- Job: give strapped-on payloads of up to 2 kg a seat that grips, under the belly of an inspection quadcopter.
- It lies against a flat plate. Datum: the plate's centre, x across, y along.
- M3 button heads, 5.7 mm wide and 1.65 mm high, stand out of the plate at (±15.25, ±15.25), (±6, ±31), (±22.5, ±24.5) and (±20.5, ±37.5). No payload may rest on them.
- Strap slots must stay open: their near edges are at x = ±22.9 and y = ±42.9.
- Payloads differ in shape and are changed often.
- Outdoors, dry, dusty.
- 500 a year.

The seat has to grip, and it has to be thicker than the 1.65 mm screw heads. Chloroprene rubber 3 mm thick does both, and keeps the payload 1.35 mm off the heads. It is die-cut from sheet, so the outline and all holes come in one stroke, and adhesive holds it to the plate.

The pad is 82 mm long and 42 mm wide at the middle, which leaves 1.9 mm to every strap slot. Toward the ends it narrows to 28 mm, because the outer screws stand there. The slanted shoulders pass the heads at (±22.5, ±24.5) with about 1.4 mm to spare. The other eight heads lie inside the outline, each in a 7 mm hole, 0.65 mm clear all round. The narrowest strip of rubber beside a hole is 2.25 mm.

The model, in CadQuery:

```python
"""Payload pad."""

import cadquery as cq

CORNERS = {"front left": (1, -1), "front right": (-1, -1), "rear right": (-1, 1), "rear left": (1, 1)}
ROOT_BOLTS = [(6, 31), (22.5, 24.5)]
STACK = 30.5  # the standard 30.5 x 30.5 M3 board pattern
SEAT_EDGE, SEAT_R = [(14, -41), (14, -27), (21, -20)], 3
SEAT_T, SEAT_HOLE = 3, 7  # the payload's rubber seat stands proud of every screw head


def four(*points):
    return [(sx * x, sy * y) for x, y in points for sx, sy in CORNERS.values()]


def both_sides(half):
    return half + [(-x, y) for x, y in reversed(half)]


def both_ends(half):
    return half + [(x, -y) for x, y in reversed(half)]


STACK_HOLES = four((STACK / 2, STACK / 2))
SEAT_HOLES = STACK_HOLES + four(ROOT_BOLTS[0])

pad = (
    cq.Workplane("XY")
    .polyline(both_sides(both_ends(SEAT_EDGE)))
    .close()
    .extrude(SEAT_T)
    .edges("|Z")
    .fillet(SEAT_R)
    .faces(">Z")
    .workplane(origin=(0, 0, 0))
    .pushPoints(SEAT_HOLES)
    .hole(SEAT_HOLE)
)

result = pad
```
